Design the fixed axle of a 47 mm roller in a robot wheel. Zero is the roller's middle.

Two sheet supports, 2.28 mm thick with 3.4 mm holes, have their inner faces at ±24.5 mm. Between them lie two ball bearings of 3.175 mm bore and a loose tube of 3.36 mm bore, up to 0.62 mm off the axis. The axle is pushed through from one end after the roller is in place, so all of it must pass the bearings.

An M3 lock nut, 4 mm high, goes on at each end. Together they clamp the stack with 0.8 kN. Only the ends can be reached, and the axle must be kept from turning while the nuts run on. Neither nut may wander far along the axle and leave the other short of thread. Keep within 6 mm of the supports' outer faces.

The roller carries 33 N. Use is indoors, with damp hands about. Yearly need: 18,000.

A headed screw can't be used as it stands: a normal M3 shank rattles in a 3.175 mm bore. I make a headless pin from C10C wire with an M3 thread rolled at each end. Cold heading and rolling suit 18,000 a year, and zinc plating keeps off rust.

The shank is 3.12 mm, a slip fit in the bearings, and 51.4 mm long, so it ends inside each support. The 3.0 mm threads pass the bearings freely. At 64 mm overall, 5.2 mm stands out of each support: the 4 mm nut and 1.2 mm to spare.

Each thread is only 5.8 mm long and starts 0.6 mm inside the support's outer face. A nut can run just that far past its seat, so the other end always keeps enough thread.

Chamfers of 0.5 mm make points that find the tube's bore. A slot in one end, 0.5 mm wide and 0.8 deep, takes a screwdriver. The clamp load gives 800 / 5.0 mm² = 160 MPa in the thread.

CAD program (CadQuery, mm):

```python
"""Roller axle."""

import cadquery as cq

PIN_D, PIN_L, PIN_THREAD = 3.12, 64, 3  # the shank is a slip fit in the bearings, and the threads pass them freely
PIN_THREAD_L = 5.8  # a nut can run only 0.6 past its seat, so the axle always stands a pitch out of the other
PIN_BLANK, PIN_RUN_OUT = 2.61, 0.5  # rolled from this diameter and plated, the thread lies in the middle of 6g
PIN_POINT, PIN_SLOT = 0.5, (0.5, 0.8)  # the points find the tube's bore; a screwdriver holds the inboard end

axle = (
    cq.Workplane("XY", origin=(0, 0, -PIN_L / 2))
    .circle(PIN_THREAD / 2)
    .extrude(PIN_THREAD_L)
    .faces(">Z")
    .workplane()
    .circle(PIN_BLANK / 2)
    .extrude(PIN_RUN_OUT)
    .faces(">Z")
    .workplane()
    .circle(PIN_D / 2)
    .extrude(PIN_L - 2 * (PIN_THREAD_L + PIN_RUN_OUT))
    .faces(">Z")
    .workplane()
    .circle(PIN_BLANK / 2)
    .extrude(PIN_RUN_OUT)
    .faces(">Z")
    .workplane()
    .circle(PIN_THREAD / 2)
    .extrude(PIN_THREAD_L)
    .faces("<Z or >Z")
    .edges()
    .chamfer(PIN_POINT)
)
slot = cq.Workplane("XY", origin=(0, 0, -PIN_L / 2)).box(PIN_D, *PIN_SLOT, centered=(True, True, False))

result = axle.cut(slot)
```
